At each side of a robot cell a lift-off pane guards the opening through which a conveyor passes; 50 are needed a year. Take the opening's middle and the floor as datum. Posts stand 1,160 mm apart, a panel below ends at 706 mm and a rail above begins at 1,985 mm. The conveyor, 460 mm wide, is centred 130 mm toward the front; its belt is at 860 mm and carries pouches 50 mm high. Another pane closes the space under it. An arm would fit through the gap that pouches need over the belt; the line's own covers over the belt, with safety switches, keep arms out. Shoulder screws with 8 mm shanks and 13 mm heads stand 560 mm to each side at 1,940 mm. M6 knobs hold the pane at the same width, at 910, 1,485 and 1,880 mm. Switch keys take M4 pairs, 24 mm apart, at 558 mm to each side and 747 mm height. Staff must see through, and a 100 g pouch may hit it at 10 m/s.

Clear polycarbonate of 6 mm gives the view and takes the 5 J of a flying pouch without shattering, subject to an impact test. The pane is 1,152 x 1,271 mm, 4 mm clear all round.

A notch 490 mm wide runs from the lower edge up to 920 mm. It leaves 15 mm beside each conveyor rail and 60 mm over the belt. Because the notch is open at the bottom, the pane lifts off over the conveyor. Its inner corners have 10 mm radii against cracking.

The pane weighs about 10 kg, so it hangs before anyone turns a knob. Its 14 mm holes pass over the 13 mm screw heads; the pane then drops 3 mm onto the shanks and the heads hold it. The other holes are symmetrical about the middle, so the same pane, turned over, fits the opposite side.

Outline and holes are routed in one clamping.

The part in build123d (millimetres):

```python
"""Side guard. Clear polycarbonate with the conveyor's tunnel, drawn flat: y is the height above the floor."""

from build123d import *

CLEAR = {3: 3.4, 4: 4.5, 5: 5.5, 6: 6.6, 8: 9, 10: 11, 16: 17.5}  # ISO 273 medium
WIDTH = 1520
POST = (180, 90, 6, 10)
OPENING = WIDTH - 2 * POST[0]  # the same on all four sides
HEAD_Z = 1985
TAB_REACH = 20
SIDE_PANEL_TOP = 706
GLASS, GUARD_KNOB_Z, TUNNEL_W, TUNNEL_TOP = 6, (910, 1485, 1880), 490, 920  # the belt's opening leaves 60 for pouches, and 15 beside the rails
HANG_Z, HANG_PIN, HANG_HOLE = 1940, (8, 8, 13, 5.5), 14  # a side guard hangs on two ISO 7379 shoulder screws: shoulder and head, each diameter and length
SWITCH_Z = (747, 1907)
SWITCH_PITCH = 24
KEY_X = 558
BELT_Y = -130
BOTH = (-1, 1)
GUARD_KNOBS = [(s * (OPENING / 2 - TAB_REACH), z) for s in BOTH for z in GUARD_KNOB_Z]
HANG_PINS, HANG_LIFT = [(s * (OPENING / 2 - TAB_REACH), HANG_Z) for s in BOTH], (HANG_HOLE - HANG_PIN[0]) / 2
SIDE_KEY_SCREWS = [(side * KEY_X, SWITCH_Z[0] + s * SWITCH_PITCH / 2) for side in BOTH for s in BOTH]

with BuildPart() as guard:
    with BuildSketch() as outline:
        with Locations((0, (HEAD_Z + SIDE_PANEL_TOP) / 2)):
            Rectangle(OPENING - 8, HEAD_Z - SIDE_PANEL_TOP - 8)
        with Locations((BELT_Y, SIDE_PANEL_TOP)):
            Rectangle(TUNNEL_W, 2 * (TUNNEL_TOP - SIDE_PANEL_TOP), mode=Mode.SUBTRACT)
        fillet(outline.vertices(), 10)
        for d, holes in ((8, GUARD_KNOBS), (CLEAR[4], SIDE_KEY_SCREWS), (HANG_HOLE, [(x, z - HANG_LIFT) for x, z in HANG_PINS])):
            with Locations(*holes):
                Circle(d / 2, mode=Mode.SUBTRACT)
    extrude(amount=GLASS)

result = guard.part
```
